At the bottom of a pipetting robot's probe, this part carries disposable tips and passes liquid to them. Depths count from the holder's lower face. Inside the holder is an M6 x 0.75 thread 7.2 mm deep, then a 5.2 mm bore to a flat floor at 8.5 mm. A loose capillary, 1.588 mm outside and 1 mm inside, comes through that floor and ends 5 mm below the face; an O-ring 1.5 x 1 mm must seal it. Tips fit a cone of 5 to 5.4 mm over 10 mm, are pushed on with 15 N and pulled off with up to 44 N in a slot 6 mm wide. Without a tip it is rinsed in a 7.5 mm well. It must come out with a hand tool. Sixty yearly.

Samples, rinse water and repeated tip changes all touch this part, so it is turned from 316 stainless steel and passivated.

It stands 16 mm out of the holder. The lowest 10 mm is the tip's cone, with a chamfered end to find the tip. Above it, clear of the tip's rim, two flats 4.5 mm apart take a spanner. Nothing below the holder exceeds 5.4 mm, so it slips through the stripping slot.

A shoulder against the holder's face could stop the nozzle before its top closed the O-ring's gland. The nozzle therefore seats with the top of its 4.9 mm spigot on the holder's floor. This closes the gland, 3.2 mm wide and 1.3 deep, where the ring is squeezed by 19 % on the capillary. Below the gland, a 1.8 mm hole ends 0.3 mm beyond the capillary, and a 1.4 mm bore goes on; that step keeps the capillary in place without glue.

The 4.9 mm neck between body and thread runs 0.5 mm out of the holder. The thread's crests leave only 5.2 mm, so a 5.4 mm body that began level with the holder's face would stop on the thread first, with a spigot slightly short or a bore slightly deep. With the neck, these two errors may add up to 0.5 mm before the body touches the holder.

The part in CadQuery (millimetres):

```python
"""Nozzle, with its tip end down. The holder's lower face is at z = -58."""

import math
import cadquery as cq

SIDES = (-1, 1)
HOLDER_END = -58
NOZZLE_D, NOZZLE_BORE, NOZZLE_END = (5, 5.4), 1.4, -74
NOZZLE_THREAD = 6
NOZZLE_NECK = 4.9
NOZZLE_RELIEF, NOZZLE_THREAD_END, NOZZLE_TOP = [HOLDER_END + z for z in (1.5, 6, 8.5)]
NOZZLE_FLATS = (4.5, HOLDER_END - 5, HOLDER_END - 1)  # across, from, to
NOZZLE_BODY_TOP = HOLDER_END - 0.5  # clear of the holder, so that the spigot seats first
TIP_SEAT = 10
LINER_Z = (-63, 194)
LINER_WAY = 1.8
LINER_PLAY = 0.3
LINER_GLAND = (3.2, 1.3)
LEAD_IN = 0.3


def block(x0, x1, y0, y1, z0, z1):
    centre = ((x0 + x1) / 2, (y0 + y1) / 2, (z0 + z1) / 2)
    return cq.Workplane("XY").box(abs(x1 - x0), abs(y1 - y0), abs(z1 - z0)).translate(centre)


def turned(*outline):
    """A solid of revolution about z through (radius, z)."""
    return cq.Workplane("XZ").polyline(outline).close().revolve(360, (0, 0, 0), (0, 1, 0))


def point_length(d):
    """Length of a twist drill's 118 degree point."""
    return d / 2 / math.tan(math.radians(59))


def nozzle_cone():
    """Radius and height, from the end up: the cone takes a disposable tip."""
    small, big = NOZZLE_D[0] / 2, NOZZLE_D[1] / 2
    return [(small - LEAD_IN, NOZZLE_END), (small, NOZZLE_END + 0.5), (big, NOZZLE_END + TIP_SEAT), (big, NOZZLE_BODY_TOP)]


def nozzle_stem():
    """Radius and height, from the top down: the spigot and the thread."""
    neck, crest = NOZZLE_NECK / 2, NOZZLE_THREAD / 2
    return [(neck, NOZZLE_TOP), (neck, NOZZLE_THREAD_END), (crest, NOZZLE_THREAD_END - (crest - neck)), (crest, NOZZLE_RELIEF)]


def liner_seat(depth):
    """The O-ring's gland at z = 0, and under it the drilled hole that the liner ends in."""
    gland, way = LINER_GLAND[0] / 2, LINER_WAY / 2
    return turned((0, 0), (gland + LEAD_IN / 2, 0), (gland, -LEAD_IN / 2), (gland, -LINER_GLAND[1]), (way, -LINER_GLAND[1]), (way, -depth), (0, -depth - point_length(LINER_WAY)))


across, low, high = NOZZLE_FLATS
nozzle = turned(
    (NOZZLE_BORE / 2, NOZZLE_END),
    *nozzle_cone(),
    (NOZZLE_NECK / 2, NOZZLE_BODY_TOP),
    (NOZZLE_NECK / 2, NOZZLE_RELIEF),
    *nozzle_stem()[::-1],
    (NOZZLE_BORE / 2, NOZZLE_TOP),
)
nozzle = nozzle.cut(liner_seat(NOZZLE_TOP - LINER_Z[0] + LINER_PLAY).translate((0, 0, NOZZLE_TOP)))
for s in SIDES:
    nozzle = nozzle.cut(block(s * across / 2, s * across, -across, across, low, high))

result = nozzle
```
